In a motor's spring-applied holding brake, this part carries two friction linings, each 124 mm outside, 104 mm inside and 2 mm thick, and passes up to 120 N m from them to a splined hub on the shaft. The hub has 51 teeth of module 1.5 at 20°, 79.5 mm over their tips; the part must slide on it by a few tenths of a millimetre and come off over a 72 mm bearing behind it. Six fixed posts stand round it with their inner sides at 63 mm radius, any extra thickness comes straight off the brake's 0.2 mm working gap, and 3,000 are needed a year.

The gap decides the finish: both faces are ground, and the 3.6 mm thickness is held to 0.01 mm. C45 gives the teeth enough strength. The ring is laser-cut, its spline broached and its surface phosphated.

The spline's inner diameter is 73.8 mm, 0.9 mm clear of the bearing on each side, so the brake comes apart with the bearing still on the shaft. The tooth spaces have 0.15 mm of play, which lets the disc slide freely; the price is about 0.2° of lost motion when the brake holds.

120 N m at 38.25 mm radius is 3,140 N. If only a quarter of the teeth carry it, on 3.6 × 2.85 mm each, the pressure is about 24 MPa.

The outside, 124 mm, backs the linings fully and passes the posts by 1 mm.

The part in FreeCAD (millimetres):

```python
"""Brake disc."""

import math
import FreeCAD as App
import Part
from FreeCAD import Vector

DISC_T = 3.6
DISC_D = 124
SPLINE_MODULE, SPLINE_TEETH, SPLINE_PLAY = 1.5, 51, 0.15  # the disc passes over the bearing behind it, which stays on the shaft


def polar(radius, degrees):
    return Vector(radius * math.cos(math.radians(degrees)), radius * math.sin(math.radians(degrees)), 0)


def spline_teeth(play, root, tip):
    """Each involute tooth as its two flanks, three points from root to tip; root and tip in modules from the pitch circle."""
    pitch = SPLINE_MODULE * SPLINE_TEETH / 2
    base = pitch * math.cos(math.radians(20))
    roll = lambda r: math.tan(a := math.acos(min(base / r, 1))) - a
    flank = [(r, math.degrees((math.pi * SPLINE_MODULE / 2 + play) / (2 * pitch) + roll(pitch) - roll(r))) for r in (pitch - root * SPLINE_MODULE, pitch, pitch + tip * SPLINE_MODULE)]
    return [[[polar(r, 360 * k / SPLINE_TEETH + side * a) for r, a in flank] for side in (-1, 1)] for k in range(SPLINE_TEETH)]


def spline_face(teeth):
    edges = []
    for (rise, fall), (following, _) in zip(teeth, teeth[1:] + teeth[:1]):
        edges += [
            Part.Arc(*rise).toShape(),
            Part.LineSegment(rise[-1], fall[-1]).toShape(),
            Part.Arc(*reversed(fall)).toShape(),
            Part.LineSegment(fall[0], following[0]).toShape(),
        ]
    return Part.Face(Part.Wire(edges))


DISC_TEETH = spline_teeth(SPLINE_PLAY, 0.9, 1.2)

disc = Part.makeCylinder(DISC_D / 2, DISC_T)
disc = disc.cut(spline_face(DISC_TEETH).extrude(Vector(0, 0, DISC_T)))

result = disc
Part.show(result)
```
